- Carries a rubber tyre at each end of a driven axle in a toy robot's foot.
- Datum: the foot's middle plane, measured outward.
- Axle: 2 mm steel with a knurled end, which stops at 16 mm.
- The gear housing ends at 9.2 mm; the foot's cover begins at 22 mm.
- Tyre: 21.5 mm bore when free, 26 mm outside, lying from 11 to 15 mm. It is pushed on from outside and must not creep toward the housing.
- Load: at worst the toy's whole weight, 8 N, and the stalled drive's 0.13 N m.
- Speed: 183 rpm on indoor floors.
- Its position on the axle must need no gauge.
- 200,000 a year.

Position without a gauge leads to a blind bore. It is 6 mm deep, so when its floor meets the axle's end, the inner face stands at 10 mm, 0.8 mm clear of the housing.

The bore is 1.98 mm, for a press fit on the 2 mm knurl. The hub around it has a wall of about 1.6 mm and runs on to 17 mm, past the rim, because the axle's end and the bore's floor need that length.

The rim is 22 mm across and stretches the tyre by about 2.3 %. A flange of 23.6 mm on the inner side stops the tyre at 11 mm. The outer edge is bevelled, so the tyre slides on.

The wheel is injection-moulded ABS. A solid disc would sink and cool slowly, so a 1.5 mm web joins hub and rim. Six ribs, 1.1 mm thick, stiffen it.

The part in CadQuery (millimetres):

```python
"""Wheel."""

import cadquery as cq

DRAFT = 1.0

WHEEL_SPAN = (10, 15)
PRESSED_D = 1.98
AXLE_LENGTH = 32
RIM_D = 22


def make_wheel():
    """From its inner face; the floor of its bore stops it on the axle's end."""
    wide, r, deep = WHEEL_SPAN[1] - WHEEL_SPAN[0], RIM_D / 2, AXLE_LENGTH / 2 - WHEEL_SPAN[0]
    body = (
        cq.Workplane("XZ")
        .polyline([(PRESSED_D / 2 + 0.3, 0), (r + 0.8, 0), (r + 0.75, 1), (r + 0.06, 1), (r - 0.02, wide - 0.4), (r - 0.4, wide), (r - 1.3, wide),
                   (r - 1.45, 1.5), (2.7, 1.5), (2.55, deep + 1), (0, deep + 1), (0, deep), (PRESSED_D / 2, deep), (PRESSED_D / 2, 0.3)])
        .close()
        .revolve(360, (0, 0), (0, 1))
    )
    inner, outer = 2, r - 0.8
    spokes = (
        cq.Workplane("XY", origin=(0, 0, 1))
        .polarArray((inner + outer) / 2, 0, 360, 6)
        .rect(outer - inner, 1.1)
        .extrude(wide - 2.5, taper=DRAFT)
    )
    return body.union(spokes)


result = make_wheel()
```
